A folding drone's arm has to stay put at both ends of its swing, and this spring presses on a cam round the arm's hinge ring to keep it there with about 60 mN·m. From the hinge's axis, the cam's surface lies at 6.1 mm at the stops and 6.45 mm at the crest, reached over 8° of turn, and the ring may retreat 0.1 mm by its play; the spring lives in two plastic slots, each 1.0 mm wide, with back walls at 7.3 mm, inner edges 18 mm apart, closed ends 20.2 mm apart and 7.7 mm of height. It goes in from above without tools, sees some 600 folds and outdoor damp, and 400,000 are needed a year.

Two slots and a push in the middle suggest a simple beam, so this is a flat leaf, 20 × 7.4 mm, resting on the slots' inner edges 18 mm apart. A plastic spring would creep under the constant load; hard 301 stainless does not, and it stands damp.

Thickness decides the force. At 0.3 mm the leaf has 26 N/mm. The crest bends it 0.75 mm less 0.1 mm of play, which gives 17 N and 690 MPa, within reach of hard strip. At the stops about 8 N remains. A 0.2 mm leaf would give only 5 N at the crest, too little for the torque.

The nose in the middle stands 1.3 mm high with 45° flanks and a 1.2 mm inner radius, so it slides over the cam in both directions. The leaf is blanked along the grain and its nose formed over a mandrel in the same multi-slide tool. Being symmetrical, it cannot go in upside down.

The model, in build123d:

```python
"""Detent spring. A flat leaf with a round nose in its middle, as it is when free.
The origin is at the middle of the leaf's face towards the ring, 7.0 mm from the hinge's axis; the nose points to that axis along +x, and z runs parallel to it."""

from math import cos, radians, sin, tan
from build123d import *

SPRING_L = 20.0
SPRING_H = 7.4
SPRING_T = 0.3
SPRING_BEND, SPRING_BEND_R, SPRING_FLANK = 45, 1.2, 0.75  # of its nose
SPRING_NOSE = (2 * SPRING_BEND_R + SPRING_T) * (1 - cos(radians(SPRING_BEND))) + SPRING_FLANK * sin(radians(SPRING_BEND))

r, run = SPRING_BEND_R + SPRING_T / 2, SPRING_NOSE / tan(radians(SPRING_BEND))
tip = r * (1 / cos(radians(SPRING_BEND)) - 1)
foot = run + tip / tan(radians(SPRING_BEND))
with BuildPart() as part:
    with BuildSketch():
        with BuildLine():
            middle = FilletPolyline((0, -SPRING_L / 2), (0, -foot), (SPRING_NOSE + tip, 0), (0, foot), (0, SPRING_L / 2), radius=r, mode=Mode.PRIVATE)
            add(middle.translate((-SPRING_T / 2, 0, 0)))
        trace(line_width=SPRING_T)
    extrude(amount=SPRING_H / 2, both=True)

result = part.part
```
